Inside a large wall clock, the glass has to stand clear of the dial so that the hands can turn between them. Design the ring that does this. Heights are from the dial's face, radii from the clock's axis.

- The ring stands on the dial, a flat board of 261 mm radius.
- The tray wall around it has a radius of 262.6 mm at the dial's face and 262.9 mm at 7 mm, where it ends. The ring must centre itself there.
- Foam tape, 4 mm wide with an inner radius of 255.5 mm, sits on the ring. It is squeezed to 2 mm under the glass and pushes back with 100 N in all.
- The glass has a radius of 261 mm and is 2 mm thick, its rear face at 19 mm. The ring also centres it.
- The front frame hides everything beyond a 254 mm radius. Its ribs start at 267.8 mm, and its back is at 25.7 mm.

Indoor use, 5 to 35 °C. Quantity: 30,000 a year.

Glass at 19 mm less 2 mm of squeezed tape puts the tape's seat at 17 mm. The ring is an ABS moulding with a stepped section: an upright wall, a flange for the tape and a rim round the glass, all about 3.2 mm thick.

The wall's inner radius is 255 mm, so it stays 1 mm behind the frame's edge. The rim leaves 1.5 mm round the glass, which covers cutting tolerance and about 0.35 mm of shrinkage in the cold. It rises 5.5 mm above the seat, 1.5 mm past the front of the glass, and stops 3.2 mm short of the frame.

Twelve ribs, 1.5 mm thick, run out from the wall under the flange and centre the ring in the tray with about 0.5 mm of play. Ribs need less plastic than a thicker wall. Wall, rim and ribs are drafted, and a 1.6 mm radius eases the corner under the flange. The 100 N spreads over the whole foot, at about 0.02 MPa.

CAD program (CadQuery, mm):

```python
"""Spacer. Stands on the dial and carries the foam tape; its rim centres the lens, and its ribs centre it in the tray."""

import cadquery as cq

RIB = 1.5
SHELL = 3.2  # wall of the three large mouldings: frame, tray and spacer
FINE_DRAFT = 0.6  # on the ribs
DIAL_Z = 45
LENS_Z = 67
LENS_R = 261
LENS_ROOM = 1.5
SPACER_R, SPACER_RIM_H, SPACER_RIBS, SPACER_PLAY = 255, 5.5, 12, 0.5
FOAM_GAP = 2
BOARD_T = 3
FACE_Z = DIAL_Z + BOARD_T
SPACER_H = LENS_Z - FOAM_GAP - FACE_Z
DIAL_ROOM = 1.5  # the dial is not glued, and swells freely
SEAT_R = LENS_R + DIAL_ROOM


lean, rim_r, under, top = 0.3, LENS_R + LENS_ROOM, SPACER_H - SHELL, SPACER_H + SPACER_RIM_H

spacer = (
    cq.Workplane("XZ")
    .polyline([
        (SPACER_R + lean, 0), (SPACER_R + SHELL, 0), (SPACER_R + SHELL + lean, under),
        (rim_r + SHELL, under), (rim_r + SHELL - lean, top), (rim_r + lean, top), (rim_r, SPACER_H),
        (SPACER_R, SPACER_H),
    ])
    .close()
    .revolve(360, (0, 0), (0, 1))
    # the corner between the wall and the underside of the flange
    .edges(cq.selectors.RadiusNthSelector(3))
    .fillet(SHELL / 2)
)

# the ribs hang from the underside of the flange and narrow downwards
ribs = (
    cq.Workplane("YX", origin=(0, 0, under))
    .polarArray(SPACER_R + 1, 0, 360, SPACER_RIBS)
    .rect(SEAT_R - SPACER_PLAY + lean - SPACER_R - 1, RIB, centered=(False, True))
    .extrude(under - 1, taper=FINE_DRAFT)
)

result = spacer.union(ribs)
```
